The lift stage stands on four identical scissor arms, 1,200 a year, and I'd like you to take them on. Each has three pivots in line: one at each end, 210 mm apart, and one midway. Bronze bushes are pressed in, 11 mm outside diameter at the ends and 13 mm in the middle, with barrels made for 10 mm of arm. Their 1 mm flanges keep the arm off its neighbours.

The arm swings between 15.9 and 64.9 degrees from horizontal. Its end pivots lie 14 mm from a flat plate, and bolt heads standing 3.6 mm out of that plate must pass under the ends. Each end pivot carries up to 430 N, and the arm bends with up to 5.5 N m at its middle. Keep it light and stiff. It's a dry lab, and visible faces should be dark.

The bushes set the thickness at 10 mm. What remains is the outline, milled from 6061-T6 and anodised black.

The ends want to be small and the middle deep. I round the ends at 17 mm wide, which leaves 3 mm of metal round each bush. They pass 5.5 mm above the plate, so the 3.6 mm bolt heads clear. At 25 mm wide they would pass at only 1.5 mm and hit them.

The middle is 25 mm deep, from 82 mm on one side of the centre to 82 mm on the other. At the 13 mm bore, 5,500 N mm over 895 mm³ gives 6 MPa, so strength has plenty in hand.

That allows two pockets in each face, 66 x 17 x 2.5 mm, which take about 30 g off and leave a 5 mm web. They stop 12 mm from the centre, so the middle bush keeps its full length of metal. The inside corners have a 3.2 mm radius, to suit the cutter.

The part in CadQuery (millimetres):

```python
"""Arm."""

import cadquery as cq

ARM_L = 210
ARM_W, ARM_END_W, ARM_T, ARM_STEP_X, ARM_STEP_R, ARM_EDGE = 25, 17, 10, 82, 3.2, 0.5
POCKET_X, POCKET_L, POCKET_W, POCKET_DEEP, POCKET_R = 45, 66, 17, 2.5, 3.2
END_SEAT = 11
CENTRE_SEAT = 13
LEAD_IN = 0.4
SIDES = (-1, 1)

arm = (
    cq.Workplane("XY")
    .slot2D(ARM_L + ARM_END_W, ARM_END_W)
    .extrude(ARM_T)
    .union(cq.Workplane("XY").rect(2 * ARM_STEP_X, ARM_W).extrude(ARM_T))
)
arm = (
    arm.edges("|Z")
    .filter(lambda e: abs(e.Center().x) < ARM_STEP_X + 1 and abs(e.Center().y) < ARM_W / 2 - 1)
    .fillet(ARM_STEP_R)  # the cutter's radius
    .faces("|Z")
    .edges()
    .chamfer(ARM_EDGE)
)

pockets = (
    cq.Workplane("XY")
    .rarray(2 * POCKET_X, 1, 2, 1)
    .rect(POCKET_L, POCKET_W)
    .extrude(POCKET_DEEP)
    .edges("|Z")
    .fillet(POCKET_R)
)
arm = arm.cut(pockets).cut(pockets.translate((0, 0, ARM_T - POCKET_DEEP)))

arm = (
    arm.faces(">Z")
    .workplane(origin=(0, 0, ARM_T))
    .pushPoints([(s * ARM_L / 2, 0) for s in SIDES])
    .hole(END_SEAT)
    .faces(">Z")
    .workplane(origin=(0, 0, ARM_T))
    .pushPoints([(0, 0)])
    .hole(CENTRE_SEAT)
)

# the rims of the seats are the only full circles
result = arm.edges("%CIRCLE").filter(lambda e: e.IsClosed()).chamfer(LEAD_IN)
```
